The links of a mechanical hand meet in small forked joints. This is the pivot for all of them.

- Each joint is a bronze fork with holes of 2.00 to 2.01 mm in its cheeks, and a bronze eye of 2.03 mm between them.
- Three forks must take the same pivot: 7.4 mm wide with a 3.2 mm gap, 6 mm wide with a 3.6 mm gap, and 6 mm wide with a 3.2 mm gap.
- The widest fork runs in a channel with 0.1 mm on each side, so nothing may stand out or work loose.
- The eye swings through up to 102° and should have about 0.01 mm of play.
- Force across the joint: 18 N in use, 90 N if a digit jams.
- Grease only; 280 a year.

There is no room for a head or a clip, so the pivot holds itself by its fit. At 2.02 mm it is 0.01 to 0.02 mm larger than the cheeks' holes and is pressed into them. The same diameter leaves 0.01 mm in the eye, so it needs no step.

A length of 6 mm ends flush with the two narrower forks. In the 7.4 mm fork it lies 0.7 mm below each face and still grips 1.2 mm of each cheek. Chamfers of 0.2 mm start it in the hole.

It is turned from 420 stainless wire, hardened, and ground, since the whole joint depends on hundredths. In a jam each of its two shear sections carries 45 / 3.2 = 14 MPa.

The part in OpenSCAD (millimetres):

```openscad
// Link dowel.

$fn = 96;

DOWEL_D = 2.02;
DOWEL_L = 6;
DOWEL_CHAMFER = 0.2;  // the chamfer is at both ends

r = DOWEL_D / 2;
half = DOWEL_L / 2;

// A turned shape from its (radius, z) corners.
rotate_extrude()
    polygon([
        [0, -half],
        [r - DOWEL_CHAMFER, -half],
        [r, DOWEL_CHAMFER - half],
        [r, half - DOWEL_CHAMFER],
        [r - DOWEL_CHAMFER, half],
        [0, half]
    ]);
```
